Design the fastener that keeps a freewheeling half-ball on its axle; sixteen are needed a year. The datum is the outer face of the half-ball's 608 bearing.

Inward of the datum, the axle's end lies at 0.2 mm, with an M4 thread 10 mm deep. The fastener must clamp the bearing's inner ring, which is 8 mm inside and 12.5 mm outside, without touching the turning outer ring. Outward of it, the half-ball has a conical hollow that narrows to a 6 mm hole at the pole. The ball's surface is 17.9 mm from the datum.

The fastener is put into the hollow before the bearing, so it must stay captive, and afterwards only a key through the pole hole can reach it. Nothing may stand out of the ball. In a fall, friction may pull the half-ball outward with about 80 N. It also helps to see from a distance where the pole points.

No stock screw clamps a ring deep inside a ball and still reaches its surface, so this one is turned from 6061-T6.

An 11 mm flange, 2 mm thick, bears on the inner ring and stays inside its 12.5 mm edge. It is too large for the pole hole and for the bearing's bore, so the screw is captive. The M4 shank is 8 mm long, with a 3 mm relief under the flange so that the thread does not stop it seating. At 80 N that neck sees 11 MPa, besides its tightening load.

A 5 mm pin runs out through the 6 mm hole and ends 0.2 mm below the ball's surface. Its end has a broached 2.5 mm hexagon socket, 3 mm deep. Orange anodising marks the pole; the thread is masked.

The model, in build123d:

```python
"""Pole screw. Its flange bears on z = 0. It lies captive behind the hemisphere's bearing, and a key through the pole draws that bearing on to the cross axle."""

from build123d import *

M4 = 4
LEAD_IN = 0.5
WHEEL_D = 70  # over the ribs
RIB_H = 0.6
POLE_PIN_D = 5
WHEEL_BEARING = (8, 12.5, 22, 7)  # 608: bore, inner ring, outside, width
WHEEL_BEARING_AT = 9.5  # from the ball's centre
BEARING_EDGE = 0.3  # chamfer of the rings
POLE_FLANGE_D, POLE_FLANGE_T = 11, 2
POLE_THREAD_L, POLE_RELIEF_D, POLE_RELIEF_W = 8, 3, 1.5
POLE_KEY, POLE_KEY_L, POLE_DRILL_L = 2.5, 3, 4  # hexagon socket
BALL_R = WHEEL_D / 2 - RIB_H
POLE_SCREW_AT = WHEEL_BEARING_AT + WHEEL_BEARING[3]
POLE_PIN_L = BALL_R - 0.2 - POLE_SCREW_AT

pin, flange = POLE_PIN_D / 2, POLE_FLANGE_D / 2
with BuildPart() as screw:
    with BuildSketch(Plane.XZ):
        Polygon((0, -POLE_THREAD_L), (M4 / 2 - LEAD_IN, -POLE_THREAD_L), (M4 / 2, LEAD_IN - POLE_THREAD_L), (M4 / 2, -POLE_RELIEF_W), (POLE_RELIEF_D / 2, -POLE_RELIEF_W),
                (POLE_RELIEF_D / 2, 0), (flange, 0), (flange, POLE_FLANGE_T), (pin, POLE_FLANGE_T), (pin, POLE_PIN_L - BEARING_EDGE), (pin - BEARING_EDGE, POLE_PIN_L),
                (POLE_KEY / 2, POLE_PIN_L), (POLE_KEY / 2, POLE_PIN_L - POLE_DRILL_L), (0, POLE_PIN_L - POLE_DRILL_L), align=None)
    revolve(axis=Axis.Z)
    with BuildSketch(Plane.XY.offset(POLE_PIN_L)):
        RegularPolygon(POLE_KEY / 2 + 0.02, 6, major_radius=False)
    extrude(amount=-POLE_KEY_L, mode=Mode.SUBTRACT)

result = screw.part
```
